On the side of a robot's upper arm, a tool supply module and a cable clamp must be held well clear of the arm, so that their cables can hang in a loop. The arm offers a flat pad with four M8 threads, 36 mm apart along the arm and 60 mm across; from the pad's centre, both units sit on a plane 39 mm further forward and face backward, the 1.6 kg module centred 300 mm out (foot 186 × 110 × 4 mm, M6x12 screws on 170 mm outward by 80 mm across) and the clamp 160 mm out and 25 mm to the lower side (foot 76 × 45 × 8 mm, two M8x16 screws 56 mm apart across). Emergency stops shake it with five times its weight. Yearly need: 600.

Two flat faces at right angles are enough, so one strip of 8 mm S235 is laser-cut and bent once, with a 10 mm inside radius. The holes are drilled after bending, so that the bend's scatter doesn't shift them, and the part is zinc plated.

Thickness comes from the threads. Eight millimetres give the clamp's M8 screws one diameter, and neither set of screws stands out behind. Strength then follows: at five times its weight, the module at 0.3 m and the 3.2 kg blade at 0.2 m make about 55 Nm at the bend. On 130 × 8 mm that is 40 MPa.

The blade is 130 mm wide because the clamp's foot reaches 63 mm to one side. It is 400 mm long, as the module's foot ends at 393 mm. The base is 94 mm long, and its screw heads stay 4.5 mm clear of the bend.

CAD program (CadQuery, mm):

```python
"""Outrigger."""

import cadquery as cq

CLEARANCE = {3: 3.4, 4: 4.5, 6: 6.6, 8: 9, 10: 11, 12: 13.5, 16: 17.5, 24: 25}

CLAMP_BOLTS = [(-28, 0), (28, 0)], 8  # points, size
OUTRIGGER, OUTRIGGER_BEND = (400, 130, 94, 8), 10  # reach, width, foot, thickness; inside radius
OUTRIGGER_BOLTS = (36, 60), 8  # spacing, size
VALVE_BOX_BOLTS = (170, 80), 6

reach, wide, foot, thick = OUTRIGGER
BLADE_X = foot / 2 - thick
VALVE_BOX_FACE = cq.Plane(origin=(BLADE_X, 0, reach - 100), xDir=(0, 0, 1), normal=(-1, 0, 0))
ELBOW_CLAMP = cq.Plane(origin=(BLADE_X, 25, 160), xDir=(0, 1, 0), normal=(-1, 0, 0))

bend_x, bend_z = BLADE_X - OUTRIGGER_BEND, thick + OUTRIGGER_BEND
part = (
    cq.Workplane("XZ")
    .moveTo(-foot / 2, 0)
    .lineTo(bend_x, 0)
    .tangentArcPoint((foot / 2, bend_z), relative=False)
    .lineTo(foot / 2, reach)
    .lineTo(BLADE_X, reach)
    .lineTo(BLADE_X, bend_z)
    .tangentArcPoint((bend_x, thick), relative=False)
    .lineTo(-foot / 2, thick)
    .close()
    .extrude(wide / 2, both=True)
)

# Clearance holes through the foot
spacing, size = OUTRIGGER_BOLTS
part = part.cut(cq.Workplane("XY").rarray(*spacing, 2, 2).circle(CLEARANCE[size] / 2).extrude(thick))

# Tapped holes through the blade
spacing, size = VALVE_BOX_BOLTS
part = part.cut(cq.Workplane(VALVE_BOX_FACE).rarray(*spacing, 2, 2).circle(size / 2).extrude(-thick))

points, size = CLAMP_BOLTS
part = part.cut(cq.Workplane(ELBOW_CLAMP).pushPoints(points).circle(size / 2).extrude(-thick))

result = part
```
